Design the filling lid of a screw feeder. Its top must lie flush with the case.

- Opening: 158 mm wide, 86 mm deep, corner radius 4 mm, in sheet 1.52 mm thick. Datum: its front left corner, at the top face.
- Two hinges lie on top at the rear, centred at x = 27 and 131, with rivet holes 8 mm to each side at y = 73. The lid swings open by 170 degrees.
- A ledge level with the case sheet's underside supports the front edge, from x = 59 to 99, up to y = 7.
- A sprung switch pin, 3 mm in diameter, rises at x = 149, y = 2.7. The shut lid must press it.
- The case's carrying handle can fold down flat over the lid as far as y = 20.
- Opened by hand several times a shift. 120 a year.

A flat sheet is enough, as hinges and ledge carry it at both ends. It has the case's thickness of 1.52 mm, so on a ledge under the case sheet its top comes out flush.

The outline is 156 x 84 mm, which leaves a seam of 1 mm all round. The seam takes up the paint on both edges and the play of the hinges. It can't be much wider in front: the switch pin begins at y = 1.2 and the lid's edge lies at y = 1.

A knob at the front edge would foul the folded handle. At y = 42, behind the handle, a 20 mm wide knob could stand only 10 mm high, or it would strike the case before the lid has swung open by 170 degrees. So a 20 mm finger hole lifts the lid instead. It sits at x = 32, y = 42, so its edge is 12 mm behind the handle.

DC01 is laser cut, with no bends, and powder coated. Corners are rounded to 3 mm. Four rivet holes of 3.1 mm match the hinges. The lid weighs about 0.15 kg, which one finger lifts easily.

The part in build123d (millimetres):

```python
"""Lid."""

from build123d import *

X, Y, Z = Vector(1, 0, 0), Vector(0, 1, 0), Vector(0, 0, 1)
CUT = Mode.SUBTRACT
SHEET = 1.52
RIVET_HOLE = 3.1
CASE_TOP = 306
SEAM = 1
LID_X0, LID_X1, LID_Y0, LID_Y1, LID_HINGES, FINGER_HOLE = 111, 269, 174, 260, (138, 242), (143, 216)
KNUCKLE_R = 2.2
LEAF_HOLE = 12.5
LEAF_RIVETS = (-8, 8)


def outline(plane, corners):
    """A sketch through corners (a, b), or (a, b, radius) where they are rounded."""
    with BuildSketch(plane) as shape:
        Polygon(*[c[:2] for c in corners], align=None)
        for c in corners:
            if len(c) > 2:
                fillet(shape.vertices().sort_by_distance((c[0], c[1], 0))[0], c[2])
    return shape.sketch


def pad(axis, corners, start, end, mode=Mode.ADD):
    """An outline extruded along "x" (corners in y, z), "y" (x, z), "z" (x, y) or a plane's normal."""
    plane, way = {"x": (Plane.YZ, X), "y": (Plane.XZ, Y), "z": (Plane.XY, Z)}[axis] if isinstance(axis, str) else (axis, axis.z_dir)
    face = outline(Plane(plane.origin + way * start, plane.x_dir, plane.z_dir), corners)
    extrude(face, end - start, dir=way, mode=mode)


def rect(a0, a1, b0, b1, r=0):
    return [(a, b, r) if r else (a, b) for a, b in ((a0, b0), (a1, b0), (a1, b1), (a0, b1))]


def holes(d, points, way, depth):
    with Locations(*[Plane(p, z_dir=way) for p in points]):
        Cylinder(d / 2, depth, align=(Align.CENTER, Align.CENTER, Align.MIN), mode=CUT)


LID_AXIS = Vector(0, LID_Y1 - SEAM / 2, CASE_TOP + KNUCKLE_R)
LID_RIVETS = [(x + dx, LID_AXIS.Y - LEAF_HOLE) for x in LID_HINGES for dx in LEAF_RIVETS]

with BuildPart() as lid:
    pad("z", rect(SEAM, LID_X1 - LID_X0 - SEAM, SEAM, LID_Y1 - LID_Y0 - SEAM, 3), -SHEET, 0)
    holes(20, [(FINGER_HOLE[0] - LID_X0, FINGER_HOLE[1] - LID_Y0, 0)], -Z, SHEET)
    holes(RIVET_HOLE, [(x - LID_X0, y - LID_Y0, 0) for x, y in LID_RIVETS], -Z, SHEET)

result = lid.part
```
